We need the structural body of a robot mower's drive wheel, 40,000 a year. Measure along the axle from the middle of the tread, outward positive.

- Drive: a steel hexagon, 24 mm across flats with 1.5 mm corners, from −22 to −12. A 15 mm sleeve runs on from it to −8, where a 24 mm washer and the wheel nut clamp the sleeve.
- Tyre: a TPE tread, formed directly on this part, from radius 91 mm outward and 46 mm wide. From +20 to +23 it closes over this part's end, in to radius 89 mm.
- Trim cover: sits on a flat face at +0.5, inside radius 88 mm, with a 0.8 mm chamfer round its foot. Its five hooks, 1.5 mm thick and up to 10.5 mm wide, pass through at radius 64 to 66 mm, 72 degrees apart, and catch 2.75 mm below that face.
- Fixed drive housing: begins at −24.8.

The wheel carries up to 200 N radially and 4.5 N m. It runs in wet grass, sand and fertiliser.

The tyre decides the material. A TPE tread bonds to polypropylene while it is moulded on, and 30 % glass gives the stiffness, so the rim is injection moulded in PP-GF30.

The 2.5 mm web lies at −2 to +0.5, almost in the middle of the tread, so the radial load hardly bends it. A cone leads from it to the hub at −12, and five 2 mm ribs stiffen it on the inner side.

The hexagon socket takes the torque: 4.5 N m over six faces at a 4 mm lever is 188 N on 61 mm² each, about 3 MPa. The hub wall is 4 mm, as long as the sleeve in its 15.3 mm bore, so the nut's force stays in the steel.

The barrel is 182 mm across in the middle and 0.4 mm less at its ends. That is the draft for a mould parted there. Five slots of 3.6 × 11.4 mm let the hooks in with room to spring outward.

CAD program (FreeCAD, mm):

```python
"""Rim."""

import math
import FreeCAD as App
import Part
from FreeCAD import Vector

WALL = 2.5
PIN_DRAFT = 0.6  # degrees
ROOT_R = 0.7  # at the roots of ribs and posts; inside corners between walls are rounded by half the wall
TREAD_HALF = 23
SPOKES = 5
HOOK_R = 64
RIM_R, WEB_Z, HUB_SEAT = 91, -2, -12
PLATE_HEX = 24
PLATE_SLEEVE = 15
HUB_WALL = 4


def tan(degrees):
    return math.tan(math.radians(degrees))


def polar(radius, degrees):
    return radius * math.cos(math.radians(degrees)), radius * math.sin(math.radians(degrees))


def oblong(width, length):
    return [(sx * width / 2, sy * length / 2) for sx, sy in ((1, -1), (1, 1), (-1, 1), (-1, -1))]


def shrunk(outline, by):
    """An outline that runs anticlockwise, moved inward."""
    p, out = [Vector(x, y, 0) for x, y in outline], []
    for a, b, c in zip(p[-1:] + p, p, p[1:] + p[:1]):
        m, n = (Vector(-way.y, way.x, 0).normalize() for way in (b - a, c - b))
        q = b + (m + n) * (by / (1 + m.dot(n)))
        out.append((q.x, q.y))
    return out


def ring(p, radii):
    """A closed wire through points, with one radius for each corner, or 0 for a sharp one."""
    corners, edges = [], []
    for a, b, c, r in zip(p[-1:] + p, p, p[1:] + p[:1], radii):
        u, v = (a - b).normalize(), (c - b).normalize()
        half = u.getAngle(v) / 2
        reach = r / math.tan(half)
        middle = b + (u + v).normalize() * (r / math.sin(half) - r)
        corners.append((b + u * reach, middle, b + v * reach))
    for corner, following, r in zip(corners, corners[1:] + corners[:1], radii):
        if r:
            edges.append(Part.Arc(*corner).toShape())
        edges.append(Part.LineSegment(corner[2], following[0]).toShape())
    return Part.Wire(edges)


def pad(outline, z0, z1, radius=0.0, draft=PIN_DRAFT):
    """An outline raised or sunk from z0 to z1, narrowing by the draft."""
    wires = []
    for z, inset in ((z0, 0), (z1, abs(z1 - z0) * tan(draft))):
        points = [Vector(x, y, z) for x, y in shrunk(outline, inset)]
        wires.append(ring(points, [radius - inset if radius else 0] * len(points)))
    return Part.makeLoft(wires, True, True)


def turned(profile):
    """A profile (r, z) revolved about an upright axis. A third number rounds that corner."""
    points = [Vector(corner[0], 0, corner[1]) for corner in profile]
    radii = [corner[2] if len(corner) > 2 else 0 for corner in profile]
    return Part.Face(ring(points, radii)).revolve(Vector(0, 0, 0), Vector(0, 0, 1), 360)


def level_lines(part, z):
    """The straight edges of a part that lie level at that height."""
    lines = []
    for edge in part.Edges:
        ends = [v.Point for v in edge.Vertexes]
        if len(ends) == 2 and all(abs(p.z - z) < 0.01 for p in ends):
            if abs((ends[1] - ends[0]).Length - edge.Length) < 0.01:
                lines.append(edge)
    return lines


def spun(solid, angles):
    return [solid.rotated(Vector(0, 0, 0), Vector(0, 0, 1), angle) for angle in angles]


def hexagon(flats):
    return [polar(flats / math.sqrt(3), angle) for angle in range(0, 360, 60)]


def spoke_angles(start=0):
    return [start + 360 / SPOKES * k for k in range(SPOKES)]


def make_rim():
    web, outer = WEB_Z + WALL, TREAD_HALF - 3
    barrel = [
        (RIM_R - 2.5, WEB_Z, WALL / 2),
        (RIM_R - 2.2, -TREAD_HALF),
        (RIM_R - 0.2, -TREAD_HALF),
        (RIM_R, 0),
        (RIM_R - 0.2, outer),
        (RIM_R - 2.2, outer),
        (RIM_R - 2.5, web, WALL / 2),
    ]
    rim = turned([
        (4.2, HUB_SEAT),
        (19, HUB_SEAT),
        (29, WEB_Z, WALL / 2),
        *barrel,
        (28, web, 1.5 * WALL),
        (19, HUB_SEAT + HUB_WALL, WALL / 2),
        (4.2, HUB_SEAT + HUB_WALL),
    ])
    rim = rim.fuse(pad(hexagon(PLATE_HEX + 6.4), HUB_SEAT + 1, -TREAD_HALF, 4))
    rim = rim.cut(pad(hexagon(PLATE_HEX + 0.1), HUB_SEAT, -TREAD_HALF - 1, 1.5, -0.5))
    sleeve_r, sleeve_h = (PLATE_SLEEVE + 0.3) / 2, HUB_WALL + 2
    rim = rim.cut(Part.makeCone(sleeve_r, sleeve_r - sleeve_h * tan(PIN_DRAFT), sleeve_h, Vector(0, 0, HUB_SEAT - 1)))

    side = [(14.2, -15), (RIM_R - 1.5, -15), (RIM_R - 1.5, WEB_Z + 1), (29, WEB_Z + 1), (18.5, HUB_SEAT + 1), (14.2, HUB_SEAT + 1)]
    rib = Part.Face(Part.makePolygon([Vector(x, -2, z) for x, z in side + side[:1]])).extrude(Vector(0, 4, 0))
    rib = rib.common(pad(oblong(200, 2), WEB_Z + 1, -16))
    rim = rim.fuse(spun(rib, spoke_angles())).removeSplitter()
    rim = rim.makeFillet(ROOT_R, level_lines(rim, WEB_Z))

    slot = Part.makeBox(3.6, 11.4, WALL + 2, Vector(HOOK_R, -11.4 / 2, WEB_Z - 1))
    return rim.cut(spun(slot, spoke_angles(36)))  # slots for the cover's hooks


result = make_rim()
Part.show(result)
```
